The front casters of a mower swivel on this part, which must also drop 10 mm when the nose is lifted, to trigger a sensor.

Heights are from the ground with the caster loaded. The fork's steel crown lies from 114 to 120 and has an 18 mm hole. Two 6004 bearings (20 mm bore, inner ring 27 mm outside) stand at 132 to 144 and 162 to 174. The stem turns with their inner rings and slides in them. When loaded, it carries the nose on the lower ring. A coil spring of 23.8 mm inner diameter fills the space between crown and lower bearing. The sensor's face is at 192 and needs a 6 × 3 mm magnet 3 mm below it.

Worst case: the wheel meets a kerb and takes 390 N horizontally at a height of 55, while the nose's 200 N act 30 mm behind the swivel axis. Grit, water and grass are constant. Two per machine, 600 a year.

This is a sliding shaft in wet grit, so it is turned from stainless 304, which also welds to the crown.

The running length is 19.95 mm in diameter, a free slide in the bearings' bores. Below it a 23 mm collar fills the height from 120 to 132. Its shoulder presses on the lower inner ring and carries the nose, and it still fits inside the spring.

A 17.7 mm spigot drops through the crown and is welded from below. The kerb load bends it most at the crown's top face: (390 × 65 + 200 × 30) / 544 mm³ = 58 MPa. At the lower bearing the thicker shaft sees 49 MPa. Both are far below the steel's yield of about 200 MPa.

A groove for a standard 20 mm circlip starts at 184, which is 10 mm above the upper bearing. That clip ends the drop. The groove lies above both bearings, where there is no bending. The top ends at 189, with a 3 mm deep pocket for the magnet.

The part in FreeCAD (millimetres):

```python
"""Stem. Slides down in its greased bearings when the nose is lifted; it is welded into the crown from below."""

import FreeCAD as App
import Part
from FreeCAD import Vector

BEARINGS = {"698": (8, 11.5, 19, 6), "608": (8, 12.5, 22, 7), "6001": (12, 17.1, 28, 8), "6004": (20, 27, 42, 12)}  # bore, inner ring, outside, width
SHAFT_CLIP = (19, 2.6, 1.2, 1.3)  # DIN 471 on a shaft of 20: groove, width of its back, thickness, groove width
RUN = 0.05  # off the stem's diameter, so that it slides in the bearings' bores
MAGNET_D, MAGNET_H = 6, 3
CASTER_DROP = 10
FORK_TOP = 120
CROWN_T = 6
STEM_COLLAR, STEM_SPIGOT, STEM_TOP, SWIVEL_BEARINGS = 23, 18, 189, (132, 162)


def half_section(*points):
    """Half the section of a round piece, through (diameter, z) or (diameter, z, chamfer)."""
    corners, out = [Vector(p[0] / 2, 0, p[1]) for p in points], []
    for k, (p, corner) in enumerate(zip(points, corners)):
        sides = (corners[k - 1], corners[(k + 1) % len(points)]) if len(p) > 2 else ()
        out += [corner + (side - corner).normalize() * p[2] for side in sides] or [corner]
    return Part.Face(Part.makePolygon(out + [out[0]]))


def groove(d, root, z, width):
    """The four corners of a groove, for half_section, z rising."""
    return (d, z), (root, z), (root, z + width), (d, z + width)


STEM_CLIP = SWIVEL_BEARINGS[1] + BEARINGS["6004"][3] + CASTER_DROP

d, shoulder, spigot, (root, _, _, slot) = BEARINGS["6004"][0] - RUN, SWIVEL_BEARINGS[0], STEM_SPIGOT - 0.3, SHAFT_CLIP
section = half_section((0, FORK_TOP - CROWN_T), (spigot, FORK_TOP - CROWN_T, 0.5), (spigot, FORK_TOP), (STEM_COLLAR, FORK_TOP), (STEM_COLLAR, shoulder, 0.3), (d, shoulder),
                       *groove(d, root, STEM_CLIP, slot), (d, STEM_TOP, 0.6), (MAGNET_D + 0.1, STEM_TOP), (MAGNET_D + 0.1, STEM_TOP - MAGNET_H), (0, STEM_TOP - MAGNET_H))
stem = section.revolve(Vector(0, 0, 0), Vector(0, 0, 1), 360)

result = stem
Part.show(result)
```
